- The deck between an indoor robot's base and body. It carries the body's frame, a computer, loudspeakers and a fan.
- Datum: the centre of its underside; front is -y, sizes in mm.
- Below: spacers with 8 mm spigots and M6 at (±172, ±160); a plastic collar with tapping screws at (±110, ±185) and (±185, 0).
- Above: 20 mm posts, M6, at (±130, ±110), up to 200 N each; computer, M4, at (±88, 35) and (±88, -55).
- Cable grommet: 30 mm hole at (-85, 140).
- Two loudspeakers facing forward at y -222, x ±50, 67 up: 47 mm basket, M3 at ±21.
- 60 mm fan, its rear face seated at y 223, 48 up: M4 at ±25.
- Body's side screws: M4 standoffs seat at (±201.5, 122), 21 up, facing 11.5 degrees behind sideways.
- Room: 437 x 477, corners R133.
- 3,000 a year.

Loudspeakers, fan and side screws all need upright faces at fixed places. Bending them up from the deck saves four brackets and their screws. The front flange is 170 mm wide and 99 high, the fan's 74 x 85, and the two side tabs 20 x 30. Reliefs beside each bend keep the sheet from tearing.

The posts do not stand over the spacers: they are 65 mm apart. 200 N on a post gives 13 N m, and a strip 100 mm wide in 3 mm steel takes that at 87 MPa.

The outline of 432 x 472 mm leaves 2.5 mm all round. Holes of 8.2 mm locate the deck on the spacers' spigots.

It is laser cut from S235, bent, tapped M3 for the loudspeakers and powder coated with the threads masked. Computer, fan and side standoffs get clinch nuts, as 3 mm of sheet holds only four turns of M4.

The model, in CadQuery:

```python
"""Waist deck."""

import math
import cadquery as cq

BODY_PLAN = (245, 265, 160, 560, 900)
SHELL_WALL = 4.2  # thick enough to fill from one gate
SHELL_SKIN = [(20, 304, 0), (31.5, 910, 45), (52, 932, 0)]
PLATE_T = 3
WAIST_Z = 297
CLEAR = {2: 2.4, 3: 3.4, 4: 4.5, 6: 6.6, 10: 10.5}  # clearance holes, ISO 273
CLINCH_HOLE = 5.4  # for an M4 clinch nut
UP = cq.Vector(0, 0, 1)


def two(x, y):
    return [(-x, y), (x, y)]


def four(x, y):
    return two(x, -y) + two(x, y)


PILLARS = four(172, 160)
NECK_AT = (-85, 140)
COLLAR_SCREWS = four(110, 185) + two(185, 0)
GRILLE_Z = 364
VENT_Z = 345
SIDE_SCREW_Z = 318


def corner_centre(plan):
    """The centre of a corner's arc, which touches both the front's and the side's."""
    half_w, half_l, corner_r, front_r, side_r = plan
    side, front = cq.Vector(half_w - side_r, 0), cq.Vector(0, half_l - front_r)
    a, b, way = side_r - corner_r, front_r - corner_r, front - side
    along = (a * a - b * b + way.Length**2) / (2 * way.Length)
    way = way.normalized()
    return side + way * along + UP.cross(way) * math.sqrt(a * a - along * along)


def arcs(plan):
    """A plan's eight tangent arcs, anticlockwise from the right side: centre, radius, start angle and span."""
    half_w, half_l, corner_r, front_r, side_r = plan
    c = corner_centre(plan)
    s, f = math.degrees(math.asin(c.y / (side_r - corner_r))), math.degrees(math.asin(c.x / (front_r - corner_r)))
    half = [
        ((half_w - side_r, 0), side_r, -s, 2 * s),
        ((c.x, c.y), corner_r, s, 90 - s - f),
        ((0, half_l - front_r), front_r, 90 - f, 2 * f),
        ((-c.x, c.y), corner_r, 90 + f, 90 - s - f),
    ]
    return half + [((-x, -y), r, start + 180, span) for (x, y), r, start, span in half]


def on_arc(centre, r, angle):
    angle = math.radians(angle)
    return (centre[0] + r * math.cos(angle), centre[1] + r * math.sin(angle))


def outline(plan, inset):
    centre, r, start, _ = arcs(plan)[0]
    face = cq.Workplane("XY").moveTo(*on_arc(centre, r - inset, start))
    for centre, r, start, span in arcs(plan):
        face = face.threePointArc(
            on_arc(centre, r - inset, start + span / 2), on_arc(centre, r - inset, start + span)
        )
    return face.close()


def inset_at(rows, z):
    """A skin's inset at a height, corners left sharp."""
    (a, za, _), (b, zb, _) = next((pair for pair in zip(rows, rows[1:]) if z <= pair[1][1]), rows[-2:])
    return a + (b - a) * (z - za) / (zb - za)


def front(y):
    """A plane that faces the front, with x to the right and y up."""
    return cq.Plane(origin=(0, y, 0), xDir=(1, 0, 0), normal=(0, -1, 0))


def rear(y):
    return cq.Plane(origin=(0, y, 0), xDir=(-1, 0, 0), normal=(0, 1, 0))


def side_screw_plane(side):
    """On the shell's outside, where the side runs into the rear corner, facing out."""
    centre, r, start, _ = arcs(BODY_PLAN)[1]
    x, y = on_arc(centre, r - inset_at(SHELL_SKIN, SIDE_SCREW_Z), start + 4)
    angle = math.radians(start + 4)
    way = cq.Vector(side * math.cos(angle), math.sin(angle), 0)
    return cq.Plane(origin=(side * x, y, SIDE_SCREW_Z), xDir=UP.cross(way), normal=way)


WAIST_INSET = 29
SPIGOT_HOLE = 8.2
BAY_POSTS = four(130, 110)
GROMMET_HOLE = 30
SPEAKER_Y, SPEAKER_X, SPEAKER_CUT, SPEAKER_HOLES = -222, 50, 48, four(21, 21)
FAN_Y = 226
FAN_W = 60
FAN_BORE = 57
FAN_HOLES = four(25, 25)
SIDE_POST_L = 10
SIDE_SEAT = SHELL_WALL + 0.1
COMPUTER_AT = (0, -10)
COMPUTER_HOLES = four(88, 45)


def moved(places, at):
    return [(x + at[0], y + at[1]) for x, y in places]


def upstand(plate, face, width, height, t=PLATE_T):
    """Bends a flange up from the plate, between two reliefs. face: its outside, from the plate's underside, x along the bend."""
    out = face.zDir
    relief = cq.Workplane(cq.Plane(origin=face.origin - out * (2.5 * t), xDir=out, normal=UP)).box(
        60, width + 2 * t, 2 * t + 1, centered=(False, True, True)
    )
    # bent to an inside radius of one thickness
    strip = (
        cq.Workplane(cq.Plane(origin=face.origin, xDir=out, normal=out.cross(UP)))
        .moveTo(-4 * t, 0)
        .lineTo(-2 * t, 0)
        .tangentArcPoint((2 * t, 2 * t))
        .lineTo(0, height)
        .lineTo(-t, height)
        .lineTo(-t, 2 * t)
        .tangentArcPoint((-t, -t))
        .lineTo(-4 * t, t)
        .close()
        .extrude(width / 2, both=True)
    )
    strip = strip.faces(">Z").edges().filter(lambda e: e.Length() < 2 * t).fillet(5)
    return plate.cut(relief).union(strip)


def pierce(plate, face, d, places):
    return plate.cut(cq.Workplane(face).pushPoints(places).circle(d / 2).extrude(1.5 * PLATE_T, both=True))


def side_tab(side):
    """The outside of the waist deck's tab for a side screw, from the plate's underside."""
    face = side_screw_plane(side)
    at = face.origin - face.zDir * (SIDE_SEAT + SIDE_POST_L)
    return cq.Plane(origin=(at.x, at.y, 0), xDir=face.xDir, normal=face.zDir)


speakers, fan = two(SPEAKER_X, GRILLE_Z - WAIST_Z), (0, VENT_Z - WAIST_Z)
deck = (
    outline(BODY_PLAN, WAIST_INSET)
    .pushPoints([NECK_AT])
    .circle(GROMMET_HOLE / 2)
    .pushPoints(PILLARS)
    .circle(SPIGOT_HOLE / 2)
    .pushPoints(BAY_POSTS)
    .circle(CLEAR[6] / 2)
    .pushPoints(COLLAR_SCREWS)
    .circle(CLEAR[3] / 2)
    .pushPoints(moved(COMPUTER_HOLES, COMPUTER_AT))
    .circle(CLINCH_HOLE / 2)
    .extrude(PLATE_T)
)
deck = upstand(deck, front(SPEAKER_Y), 2 * SPEAKER_X + 70, speakers[0][1] + 32)
deck = pierce(deck, front(SPEAKER_Y), SPEAKER_CUT, speakers)
deck = pierce(deck, front(SPEAKER_Y), 3, [hole for at in speakers for hole in moved(SPEAKER_HOLES, at)])
deck = upstand(deck, rear(FAN_Y), FAN_W + 14, fan[1] + FAN_W / 2 + 7)
deck = pierce(deck, rear(FAN_Y), FAN_BORE, [fan])
deck = pierce(deck, rear(FAN_Y), CLINCH_HOLE, moved(FAN_HOLES, fan))
for face in map(side_tab, (-1, 1)):
    deck = upstand(deck, face, 20, SIDE_SCREW_Z - WAIST_Z + 9)
    deck = pierce(deck, face, CLINCH_HOLE, [(0, SIDE_SCREW_Z - WAIST_Z)])

result = deck
```
